Lower half of an axle gearbox for a model car; two are needed, front and rear. Datum: where the axle shaft's line (x) crosses the pinion's line (y, toward the car's middle). The halves part at that height.

- Axle bearings, 11 x 5 mm, from 11.5 to 16.5 mm on both sides.
- Pinion bearings: 16 x 5 mm from y = 16.5, and 11 x 5 mm from y = 25.3.
- Crown wheel about 31 mm across, between x = -7.8 and 0. Behind it are its 18 mm flange and the tips of its screws, as far as x = -10.4.
- Floor 23.5 mm below, with 3.4 mm holes at x = ±19, y = -26 and +28.
- Upper half: screw holes at x = ±11, y = -18.5 and +27; 3 mm dowels at (5.5, -14) and (-12, 20.5).
- At the front, a pivot screw's tip reaches y = -23, 12 mm below the datum.

At stall the larger pinion bearing pushes with 470 N. Grease inside, grit outside.

Two pieces don't pay for a mould, and the inside is awkward to mill, so I sinter the half in PA12. Printed faces aren't true enough for bevel gears, so the joint face, dowel holes and bearing seats are sized on the mill.

The seats are milled bands at least 2.4 mm wide, with relief grooves beside them where the ball cutter runs out. The worst case is 470/(16 x 2.4) = 12 MPa, which PA12 carries.

The body is a block 31 mm wide and 53 mm long. The room for the crown wheel has a radius of 17 mm, which leaves 6.5 mm of floor under it. Four feet, 9 mm high, take tapping screws from under the car, in 2.3 mm holes. The screws for the upper half also come from below, in deep 4.8 mm counterbores, so 13 mm screws are long enough. A ring on the front face leaves a 7 mm recess for the pivot screw's tip.

The model, in CadQuery:

```python
"""Lower housing."""

from math import atan2, degrees, hypot
import cadquery as cq

SWING_Z = 85  # lengthwise axis of the front axle
DRIVE_Z = 97  # crown wheels and bevel pinions
SHEET = 1.52
TAP_PILOT = 2.3  # for 2.9 tapping screws
FLOOR_Z = 72
FLOOR_TOP = FLOOR_Z + SHEET
BEARING_D = 11
BEARING_W = 5
LIP_D = 9.4
LIP = 0.8
PINION_BEARING_D = 16
PINION_LIP_D = 13.6
DOWEL_DEPTH = 4.3
DOWEL_TIGHT = 2.98
DOWEL_DRILL = (2.8, 5)
CROWN_BACK = 7.8
SPOOL_FLANGE_D = 18
SPOOL_BEARING = 11.5
SEAT_PLAY = 0.1  # at each end of a bearing in a printed seat
SEAT_RELIEF = (1.4, 0.3)  # width and depth of the groove beside a lip, in which the ball mill runs out
PINION_BEARINGS = (16.5, 25.3)
OUTPUT_X = SPOOL_BEARING + BEARING_W
INPUT_Y = PINION_BEARINGS[1] + BEARING_W
HOUSING_HALF = 15.5
HOUSING_FRONT = -22
HOUSING_BOSS_R = 10
CROWN_ROOM = 17
HOUSING_DEPTH = DRIVE_Z - FLOOR_TOP
HOUSING_FEET, FOOT_R, FOOT_H = [(x, y) for x in (-19, 19) for y in (-26, 28)], 4, 9
COLUMN_X = 11
COLUMN_Y = (-18.5, 27)
COLUMN_SEAT = 6
HOUSING_DOWELS = [(5.5, -14), (-12, 20.5)]
NOSE_BOSS_R, NOSE_BOSS, NOSE_RECESS_D = 7, 2, 7  # a ring on the swing axis; the nose screw's tip stands in it


def bearing_to(a, b):
    return degrees(atan2(b[1] - a[1], b[0] - a[0]))


def stepped(start, *steps):
    """(radius, z) along a bore of steps (diameter, z of its end), closed on the axis."""
    points, z = [(0, start)], start
    for d, end in steps:
        points += [(d / 2, z), (d / 2, end)]
        z = end
    return [*points, (0, z)]


def pins(places, z, d, length):
    """Upright cylinders from height z, for cutting holes; a negative length runs downward."""
    return cq.Workplane("XY", origin=(0, 0, z)).pushPoints(places).circle(d / 2).extrude(length)


SEAT_BAND = (SEAT_RELIEF[0] - SEAT_PLAY, BEARING_W + SEAT_PLAY - SEAT_RELIEF[0])
SPOOL_SEATS = [(BEARING_D, SEAT_BAND[0] - OUTPUT_X, -SPOOL_BEARING), (BEARING_D, *(SPOOL_BEARING + end for end in SEAT_BAND))]
PINION_SEATS = [(d, *(start + end for end in SEAT_BAND)) for d, start in zip((PINION_BEARING_D, BEARING_D), PINION_BEARINGS)]


def seat_steps(d, start, end):
    """A seat with a relief on each side, as steps of a bore that has reached the first."""
    return (d + 2 * SEAT_RELIEF[1], start), (d, end), (d + 2 * SEAT_RELIEF[1], end + SEAT_RELIEF[0])


def housing_room():
    """What the gears, shafts and bearings take up; the two halves clamp the outer rings between them. No lip stands behind the crown wheel's screws"""
    spool = stepped(
        -30,
        (LIP_D, -OUTPUT_X - SEAT_PLAY),
        *seat_steps(*SPOOL_SEATS[0])[:2],
        (SPOOL_FLANGE_D + 2, -CROWN_BACK - 1.3),
        (2 * CROWN_ROOM, 0),
        (SPOOL_FLANGE_D + 2, SPOOL_BEARING - LIP - SEAT_PLAY),
        (LIP_D, SPOOL_BEARING - SEAT_PLAY),
        *seat_steps(*SPOOL_SEATS[1]),
        (LIP_D, 30),
    )
    pinion = stepped(
        0,
        (14.4, PINION_BEARINGS[0] - SEAT_PLAY),
        *seat_steps(*PINION_SEATS[0]),
        (PINION_LIP_D, PINION_BEARINGS[0] + BEARING_W + LIP),
        (LIP_D, PINION_BEARINGS[1] - SEAT_PLAY),
        *seat_steps(*PINION_SEATS[1]),
        (LIP_D, 40),
    )
    across = cq.Workplane("XY").polyline([(z, r) for r, z in spool]).close().revolve(360, (0, 0, 0), (1, 0, 0))
    along = cq.Workplane("XY").polyline(pinion).close().revolve(360, (0, 0, 0), (0, 1, 0))
    return across.union(along)


HOUSING_COLUMNS = [(side * COLUMN_X, y) for side in (1, -1) for y in COLUMN_Y]
HOUSING_BACK = INPUT_Y + LIP


def output_bosses():
    return (
        cq.Workplane("YZ").circle(HOUSING_BOSS_R).extrude(HOUSING_HALF + 0.8, both=True)
        .union(cq.Workplane("YZ").circle(HOUSING_BOSS_R - 2).extrude(OUTPUT_X + LIP, both=True))
    )


lower = (
    cq.Workplane("XY")
    .box(2 * HOUSING_HALF, HOUSING_BACK - HOUSING_FRONT, HOUSING_DEPTH)
    .translate((0, (HOUSING_FRONT + HOUSING_BACK) / 2, -HOUSING_DEPTH / 2))
    .edges("|Z").fillet(2)
    .union(output_bosses())
)

for x, y in HOUSING_FEET:
    inward = (x * 0.7, y * 0.75)
    foot = (
        cq.Workplane("XY", origin=((x + inward[0]) / 2, (y + inward[1]) / 2, -HOUSING_DEPTH))
        .transformed(rotate=(0, 0, bearing_to(inward, (x, y))))
        .slot2D(hypot(x - inward[0], y - inward[1]) + 2 * FOOT_R, 2 * FOOT_R)
        .extrude(FOOT_H)
    )
    lower = lower.union(foot)

# gussets under the output bosses
gussets = (
    cq.Workplane("XZ")
    .polyline([(-HOUSING_HALF, -18), (HOUSING_HALF, -18), (OUTPUT_X + LIP, -7), (-OUTPUT_X - LIP, -7)])
    .close()
    .extrude(1, both=True)
)
nose = (
    cq.Workplane("XY", origin=(0, HOUSING_FRONT, SWING_Z - DRIVE_Z))
    .polyline([
        (NOSE_RECESS_D / 2, 0),
        (NOSE_BOSS_R, 0),
        (NOSE_BOSS_R - 0.5, 0.8 - NOSE_BOSS),
        (NOSE_BOSS_R - 1.5, -NOSE_BOSS),
        (NOSE_RECESS_D / 2, -NOSE_BOSS),
    ])
    .close()
    .revolve(360, (0, 0, 0), (0, 1, 0))
)
above_joint = cq.Workplane("XY").box(100, 100, 30, centered=(True, True, False))

lower = (
    lower.union(gussets)
    .union(nose)
    .cut(above_joint)
    .cut(housing_room())
    .cut(pins(HOUSING_DOWELS, 0, DOWEL_TIGHT, -DOWEL_DEPTH))
    .cut(pins(HOUSING_DOWELS, 0, DOWEL_DRILL[0], -DOWEL_DRILL[1]))
    .cut(pins(HOUSING_FEET, -HOUSING_DEPTH, TAP_PILOT, FOOT_H))
    .cut(pins(HOUSING_COLUMNS, -HOUSING_DEPTH, 4.8, HOUSING_DEPTH - COLUMN_SEAT))
    .cut(pins(HOUSING_COLUMNS, -HOUSING_DEPTH, 2.5, HOUSING_DEPTH))
)

result = lower
```
